The left upright of a glazed hutch's front frame joins five things: two rails, the case's end, a column and a door.

Datum: its lower end, and its inner edge beside the door. The case's outer face is 74 mm from that edge; the frame is 20 mm thick and 454 mm high.
- Rails enter the inner edge with tenons 8 mm thick and 20 mm long, centred in the thickness: one 23 mm wide at height 24.5, one 21 mm wide at 430.5.
- Behind, the case's end is 18 mm plywood, flush with the outer face. Its front edge stops 14 mm behind the frame's face.
- In front stands a 50 mm square column, also flush outside. It is solid below 54 mm and above 407 mm, and can be fixed only from behind.
- The door weighs 1.5 kg. Its two hinges use 3 x 16 mm screws, 9.5 mm behind the face, at heights 115.5, 149.5, 306.5 and 340.5.

Everything meets in one piece of cherry, 74 x 20 x 454 mm, so the main task is to keep the cuts apart.

The inner 21 mm holds the two mortises, each 0.2 mm oversize for glue and relieved at the corners for square tenons. Just over 12 mm of wood remains beyond them at both ends. Four 2.2 mm hinge pilots, 16 mm deep, lie between them in height. The door's pull on the upper hinge is only about 15 N, so screws in the edge are enough.

At the outer edge a rebate 18.5 mm wide and 6 mm deep takes the plywood, with 0.5 mm of room. It locates the end during gluing and hides its edge from the front.

Between these cuts, 49 mm from the inner edge, two 4.5 mm holes pass through on the column's centreline. At heights of 47 and 426 mm they meet its solid square ends.

The part in OpenSCAD (millimetres):

```openscad
// Left hutch stile.

$fn = 96;

T = 20;  // frames, doors and drawer fronts
PLY = 18;
DADO = 6;
FIT = 0.2;
// the wide shoulder leaves solid wood at a stile's end
TENON_T = 8;
TENON_L = 20;
SHOULDER = 4;
END_SHOULDER = 13;
// drilled in a mortise's corners, so that the square tenon fills it
RELIEF_D = 3.2;
RELIEF_IN = 1;
GAP = 2.5;  // round doors and drawer fronts
ROOM = 0.5;  // in the rebate, on the plywood's inner side
PILOT = 2.2;  // drill for a 3 mm wood screw
CLEAR = 4.5;
SMALL_PILOT_L = 16;
MUNTIN_W = 40;
HUTCH_W = 1380;
COLUMN = 50;
SILL_H = 40;
WINDOW_H = 376;
HEAD_H = 38;
WINDOW_W = 384;
HUTCH_H = SILL_H + WINDOW_H + HEAD_H;
WINDOW_Z = SILL_H + WINDOW_H / 2;
HUTCH_OPENING_W = 3 * WINDOW_W + 2 * MUNTIN_W;
HUTCH_STILE_W = (HUTCH_W - HUTCH_OPENING_W) / 2;
HUTCH_RAILS = [[SILL_H / 2, SILL_H, -1], [HUTCH_H - HEAD_H / 2, HEAD_H, 1]];
COLUMN_SCREWS_Z = [47, HUTCH_H - 28];
SASH_H = WINDOW_H - 2 * GAP;
HINGE_IN = 90;
HINGE_Y = -3.5;
HINGE_HOLES_Y = 13;
HINGE_HOLES_Z = [-17, 17];
eps = 0.01;

function span(size, middle = 0) = [middle - size / 2, middle + size / 2];

// A tenon's width and middle; outer is the member's edge, -1 or 1, that lies at a stile's end.
function tenon_size(member_w, outer) =
    let (more = END_SHOULDER - SHOULDER)
    [member_w - 2 * SHOULDER - abs(outer) * more, -outer * more / 2];

function hinge_heights(door_h) = span(door_h - 2 * HINGE_IN);

function hinge_holes(door_h, middle = 0) =
    [for (h = hinge_heights(door_h), z = HINGE_HOLES_Z) middle + h + z];

module rebate() {
    translate([-HUTCH_STILE_W - eps, T - DADO, -eps])
        cube([PLY + ROOM + eps, DADO + eps, HUTCH_H + 2 * eps]);
}

module mortise(tenon_w) {
    slot_t = TENON_T + FIT;
    slot_w = tenon_w + FIT;
    translate([-TENON_L - 1, 0, 0])
        rotate([90, 0, 90])
            linear_extrude(TENON_L + 1 + eps) {
                square([slot_t, slot_w], center = true);
                // reliefs
                for (y = span(slot_t - 2 * RELIEF_IN), z = span(slot_w - 2 * RELIEF_IN))
                    translate([y, z])
                        circle(d = RELIEF_D);
            }
}

module hinge_pilots() {
    for (z = hinge_holes(SASH_H, WINDOW_Z))
        translate([eps, HINGE_Y + HINGE_HOLES_Y, z])
            rotate([0, -90, 0])
                cylinder(d = PILOT, h = SMALL_PILOT_L + eps);
}

module column_holes() {
    for (z = COLUMN_SCREWS_Z)
        translate([-(HUTCH_STILE_W - COLUMN / 2), -eps, z])
            rotate([-90, 0, 0])
                cylinder(d = CLEAR, h = T + 2 * eps);
}

// Its inner edge lies at x = 0; the case's end is rebated into its back.
difference() {
    translate([-HUTCH_STILE_W, 0, 0])
        cube([HUTCH_STILE_W, T, HUTCH_H]);

    rebate();

    for (rail = HUTCH_RAILS) {
        tenon = tenon_size(rail[1], rail[2]);
        translate([0, T / 2, rail[0] + tenon[1]])
            mortise(tenon[0]);
    }

    hinge_pilots();
    column_holes();
}
```
